To wag a plush puppy's tail at least 15° each way, a crank on a small gearmotor works an acetal lever whose pivot lies 20 mm from the motor's shaft, parallel to it. Taking the motor's face as datum, the shaft is 3 mm in diameter, 2.5 mm over its flat and 10 mm long, with a 0.8 mm high boss round its foot, and round that boss the motor's cradle stands 1.1 mm proud of the face; the lever lies from 10.6 to 13.6 mm, and its slot, 3.75 mm wide, accepts a pin between 13.5 and 26.5 mm from the pivot. A fixed rib passes 12 mm from the shaft's axis. The motor runs at about 170 rpm and stalls at 60 N mm if the tail is held; 100,000 cranks are needed a year, for dry indoor use.

A pin at 6.2 mm radius swings the lever asin(6.2/20) = 18° and stays between 13.8 and 26.2 mm from its pivot, inside the slot. I mould crank and pin in one piece. Nylon runs well against the acetal lever, better than acetal on acetal.

The pin is 3.5 mm thick and 3.5 mm long, which gives 0.25 mm play in the slot and reaches through the full lever. At stall in mid-swing it carries 60/6.2 = 9.7 N about 2 mm from its root, under 5 MPa in bending. Toward the ends of the swing this force has a shorter arm about the shaft, and rises: with the crank 10° short of an end the arm is about 1.1 mm, which makes 60/1.1 = 55 N and 26 MPa. Moist nylon, which yields at about 40 MPa, still bears that. Nearer to the end the pin has less than 0.1 mm left to push, and the lever's arm flexes enough to let it by.

The disc is 17.4 mm across and 2.5 mm thick, so it passes the rib by 3.3 mm and the lever by 0.5 mm. Behind it a 6 mm long hub of 6.9 mm diameter gives the press fit its length, and ends 0.5 mm short of the cradle. The D-shaped bore is 0.04 mm tight, with its flat toward the pin and a lead-in at the mouth.

The model, in FreeCAD:

```python
"""Tail crank. It is pressed on the gearmotor's D shaft, whose flat faces the pin.

The origin is on the shaft's axis, in the disc's face toward the motor, 7.6 mm from the motor's own face; y points away from the motor.
LEVER_Y (the lever's far face) and CRANK_Y (this origin) count the other way, toward the motor; only their difference matters here.
"""

import math
import FreeCAD as App
import Part
from FreeCAD import Vector

LONG_DRAFT = 0.6  # of deep ribs and bores
FAR = 300
PRESS = 0.04
GEARMOTOR_SHAFT = (3, 2.5, 10)
HUB = 7
LEVER_Y = 150
CRANK_R = 6.2
CRANK_PIN = 3.5
CRANK_Y = 156
CRANK_T = 2.5
CRANK_HUB = 6


def slope(angle):
    return math.tan(math.radians(angle))


def boss(x, z, d, tip, root, draft):
    """A boss, pin or hole along y: d across at its tip, and growing toward its root by the draft."""
    base, way, long = Vector(x, tip, z), Vector(0, root - tip, 0), abs(root - tip)
    if not draft:
        return Part.makeCylinder(d / 2, long, base, way)
    return Part.makeCone(d / 2, d / 2 + long * slope(draft), long, base, way)


d, flat, _ = GEARMOTOR_SHAFT
disc = boss(0, 0, 2 * CRANK_R + CRANK_PIN + 1.5, 0, CRANK_T, 0)
hub = boss(0, 0, HUB - 0.1, -CRANK_HUB, 0, LONG_DRAFT)
pin = boss(0, CRANK_R, CRANK_PIN, CRANK_Y - LEVER_Y, CRANK_T, LONG_DRAFT)
crank = disc.fuse([hub, pin]).removeSplitter()

below_flat = Part.makeBox(2 * FAR, 2 * FAR, FAR, Vector(-FAR, -FAR, flat - (d + PRESS) / 2 - FAR))
bore = boss(0, 0, d - PRESS, -CRANK_HUB, CRANK_T, 0).common(below_flat)
lead_in = boss(0, 0, d - 1, 1 - CRANK_HUB, -CRANK_HUB, 45)
crank = crank.cut(bore).cut(lead_in).removeSplitter()

result = crank
Part.show(result)
```
